The middle of a servo motor's frame holds the stator and spaces two end brackets 111 mm apart. Datum: front end z = 0, rear z = −111, axis at x = y = 0.

- Stator: steel, 120.2 outside, 72 long, front face at z = −14. It must hold 21.6 N m at 100 °C and go in from the rear.
- Bracket spigots, 5.5 long: 118 j6 in front, 121 j6 at the rear, both with O-rings.
- M5 tie bolts at (33, 58.5) and each quarter turn; a 5 mm dowel enters 4 mm at each end at (33, −58.5).
- M8 screws with 16 mm washers pass outside, on a 145 circle at 45°.
- Terminal box on a flat at y = 65: collar 15.8 across at z = −92.5; M4 screws at z = −85.5, x = ±11.5; M4 earth screw at z = −75.5, x = 8, on bare metal; M4 stator guide screw at z = −80.5.
- Outline within 130 × 130; 20,000 a year.

Everything along the length can share one section, so I extrude 6063-T6 and saw it. There is no draft to thin the walls, and the tie-bolt holes come with the section. There are eight of these holes: four take bolts, one takes the dowels, and the spare ones keep the walls even.

The raw 116.5 mm bore is opened to 118, 120 and 121 mm in one chucking, so the registers and the stator's seat share an axis. The steps grow toward the rear, and the 118 to 120 step is the shoulder that stops the stator.

The 120 H7 seat gives 0.2 mm interference. Heated to 170 °C it clears the stack by about 0.2 mm. At 100 °C at least 0.055 mm of grip remains, good for over 300 N m.

The corners are recessed to a 9 mm radius about the M8 screws, which clears their washers. The top wall is at least 5 mm thick where it takes the M4 threads. Shallow grooves run along the top and bottom.

The part in FreeCAD (millimetres):

```python
"""Housing."""

import math

import FreeCAD as App
import Part
from FreeCAD import Vector

LEAD = 0.5  # lead-in chamfers
CLEAR = {3: 3.4, 4: 4.5, 5: 5.5}
HOUSING_Z, HOUSING_L = -16, 111
HOUSING_W, HOUSING_H, BAND, RECESS_R = 127, 130, 85, 9
GROOVE_FIRST, GROOVE_PITCH, GROOVE_W, GROOVE_DEPTH, GROOVES = 24.8, 6, 3.3, 2, 3
FRONT_REGISTER, STATOR_SEAT, REAR_REGISTER = 118, 120, 121
REGISTER_L = 6
TIE_A, TIE_B = 33, 58.5
TIES = [(TIE_A, TIE_B), (-TIE_B, TIE_A), (-TIE_A, -TIE_B), (TIE_B, -TIE_A)]
VOIDS = TIES + [(-x, y) for x, y in TIES]  # the spare four even out the walls
POWER_Z = -101.5
LEAD_HOLE_X = -7
LEAD_HOLE_D = 16
BOX_SCREWS = [(0, 11.5), (0, -11.5)]
EARTH_AT = (10, 8)
EARTH_SPOT = (9, 0.2)
STATOR_SCREW_AT = (5, 0)
STACK_Z = -30


def outline(corners):
    """A closed outline through (x, y, corner radius)."""
    points = [Vector(x, y, 0) for x, y, r in corners]
    arcs = []
    for i, (x, y, r) in enumerate(corners):
        p = points[i]
        u = (points[i - 1] - p).normalize()
        v = (points[(i + 1) % len(points)] - p).normalize()
        half = u.getAngle(v) / 2
        t = r / math.tan(half)
        middle = p + (u + v).normalize() * (r / math.sin(half) - r)
        arcs.append((p + u * t, middle, p + v * t))
    edges = []
    for i, (start, middle, end) in enumerate(arcs):
        edges.append(Part.LineSegment(arcs[i - 1][2], start).toShape())
        edges.append(Part.Arc(start, middle, end).toShape())
    return Part.Face(Part.Wire(edges))


def section(corners):
    """A half section (radius, z) to revolve about z."""
    points = [Vector(r, 0, z) for r, z in corners]
    return Part.Face(Part.makePolygon(points + points[:1]))


def mirrored(quarter):
    half = quarter + [(-x, y, r) for x, y, r in quarter[::-1]]
    return half + [(-x, -y, r) for x, y, r in half]


def housing_corners():
    """The frame's cross: four flats, and a recess at each corner for the mounting bolts."""
    top = HOUSING_H / 2
    quarter = [(HOUSING_W / 2, BAND / 2, 1), (BAND / 2, BAND / 2, RECESS_R), (BAND / 2, top, 1)]
    for k in reversed(range(GROOVES)):
        x = GROOVE_FIRST + k * GROOVE_PITCH
        quarter += [(x + GROOVE_W / 2, top, 0.5), (x + GROOVE_W / 2 - 0.5, top - GROOVE_DEPTH, 0.8),
                    (x - GROOVE_W / 2 + 0.5, top - GROOVE_DEPTH, 0.8), (x - GROOVE_W / 2, top, 0.5)]
    return mirrored(quarter)


HOUSING_BORE = [(FRONT_REGISTER / 2 + LEAD, 0), (FRONT_REGISTER / 2, -LEAD),
                (FRONT_REGISTER / 2, STACK_Z - HOUSING_Z), (STATOR_SEAT / 2, STACK_Z - HOUSING_Z),
                (STATOR_SEAT / 2, REGISTER_L + 2 - HOUSING_L), (REAR_REGISTER / 2, REGISTER_L - HOUSING_L),
                (REAR_REGISTER / 2, LEAD - HOUSING_L), (REAR_REGISTER / 2 + LEAD, -HOUSING_L)]


def on_top(along, across):
    """A point on the top flat, from the centre of the terminal box."""
    return Vector(across, HOUSING_H / 2, POWER_Z - HOUSING_Z + along)


down = Vector(0, -1, 0)

part = outline(housing_corners()).extrude(Vector(0, 0, -HOUSING_L))
bore = section([(0, 0), *HOUSING_BORE, (0, -HOUSING_L)])
part = part.cut(bore.revolve(Vector(0, 0, 0), Vector(0, 0, 1), 360))
for x, y in VOIDS:
    part = part.cut(Part.makeCylinder(CLEAR[5] / 2, HOUSING_L + 2, Vector(x, y, -HOUSING_L - 1)))

# under the terminal box
lead_hole = on_top(LEAD_HOLE_X, 0)
part = part.cut(Part.makeCylinder(LEAD_HOLE_D / 2, 10, lead_hole, down))
part = part.cut(Part.makeCone(LEAD_HOLE_D / 2 + LEAD, LEAD_HOLE_D / 2, LEAD, lead_hole, down))
for at in [*BOX_SCREWS, EARTH_AT, STATOR_SCREW_AT]:
    part = part.cut(Part.makeCylinder(4 / 2, 10, on_top(*at), down))
part = part.cut(Part.makeCylinder(EARTH_SPOT[0] / 2, EARTH_SPOT[1], on_top(*EARTH_AT), down))

result = part
Part.show(result)
```
